A robot cart shows its state by a glowing line round its cabinet. This piece stands behind the line, holds it in place and spreads the light of the LEDs. Heights are from the lower wall's top edge.

- Lower wall: inside 837 × 537 mm, corner radius 28.5 mm, ending at 0.
- Light ring: clear blue, standing on that edge from 0 to 10 mm, with its inner face flush with the wall's. It has no other support.
- Upper wall: same inside size, starting at 10.8 mm. It is lowered over this piece last, with nobody able to guide it from inside.
- LED strip: 10 mm wide, 12 W over 2.7 m, fixed behind the line at 0 to 10 mm.
- No load but the ring's own weight. Indoors, up to 30 °C.
- 100 a year.

One piece has to bridge the joint between wall and ring, so it runs all round behind both. White acrylic spreads the LEDs' light. A moulding 834 mm long would need a large tool for 100 a year. A strip 2 mm thick is laser cut instead and bent hot over a form at the four corners, with its ends butting at the rear.

It is 30 mm high, from −10 to 20 mm. The lower 10 mm are taped to the wall, and the next 10 mm hold the ring. The top part stands up inside the upper wall and guides it down.

Its outside is 834 × 534 mm, 1.5 mm clear of the walls on every side. Clear acrylic foam tape fills that gap below, since the light has to pass through it to the ring; above, the gap stays open so that the upper wall drops over freely. The LED strip is stuck to the inner face.

The model, in build123d:

```python
"""Band backing."""

from functools import cache
from build123d import *

LENGTH, WIDTH, CORNER, SHEET = 840, 540, 30, 1.5
BACKING_H = 30
BACKING_T = 2
TAPE_T = 1.5
INSIDE_X, INSIDE_Y = LENGTH / 2 - SHEET, WIDTH / 2 - SHEET


def done(piece):
    """The finished piece, with the list of its holes and its lathe or bending outline."""
    piece.part.holes, piece.part.outline = getattr(piece, "holes", []), getattr(piece, "outline", None)
    return piece.part


def loop(length, width, corner, wall):
    """The outline of a wall that runs all round a rounded rectangle."""
    with BuildSketch() as sketch:
        RectangleRounded(length, width, corner)
        RectangleRounded(length - 2 * wall, width - 2 * wall, corner - wall, mode=Mode.SUBTRACT)
    return sketch.sketch


BAND_BACKING = (2 * (INSIDE_X - TAPE_T), 2 * (INSIDE_Y - TAPE_T), CORNER - SHEET - TAPE_T, BACKING_T)


@cache
def make_band_backing():
    """A diffuser. The tape holds it off the shells, so that the upper one drops over it freely. Its lower edge is z = 0, 10 below the lower wall's top edge."""
    with BuildPart() as backing:
        extrude(loop(*BAND_BACKING), BACKING_H)
    return done(backing)


result = make_band_backing()
```
